The front ball bearing of a servo motor, 47 mm outside and 14 mm wide, sits in an aluminium flange and must be held back when a coupling pushes or pulls the shaft. Its rear face is the datum, and the flange's boss, 68 mm across, ends 0.2 mm in front of it. Three M4 threads lie in the boss on a 29 mm radius, at 90°, 210° and 330°. The outer ring's face is free from 38.4 mm outward; the seal and inner ring within must not be touched, and a 28 mm shaft collar turns through the middle. The windings start 8.5 mm behind the datum, and 400 pieces are needed a year.

The bearing stands 0.2 mm proud of its boss, so a plate screwed to the boss must bend slightly and press on the outer ring. Spring steel does this without taking a set. The piece is flat with four round openings, so it is laser cut and needs no tool for 400 a year.

The 41 mm bore overlaps the ring by 3 mm all round and stays 1.3 mm outside the seal. It clears the turning collar by 6.5 mm. The outside matches the boss at 68 mm, which leaves 2.75 mm of metal beyond the 4.5 mm screw holes.

At 2.5 mm thick, with pan heads 3.1 mm high, it reaches 5.6 mm behind the bearing and keeps 2.9 mm from the windings.

CAD program (CadQuery, mm):

```python
"""Large keeper."""

import cadquery as cq

CLEARANCE = {3: 3.4, 4: 4.5, 5: 5.5}

# Body
front_boss_d = 68

# Bearings and seal
front_bearing = ("6204", 20, 47, 14, 28.6)  # bore, outside, width, inner ring
keeper_t, keeper_r = 2.5, 29
keeper_screw = 4

shoulder_d = front_bearing[2] - 6

keeper = (
    cq.Workplane("XY")
    .circle(front_boss_d / 2)
    .circle(shoulder_d / 2)
    .polarArray(keeper_r, 90, 360, 3)
    .circle(CLEARANCE[keeper_screw] / 2)
    .extrude(keeper_t)
)

result = keeper
```
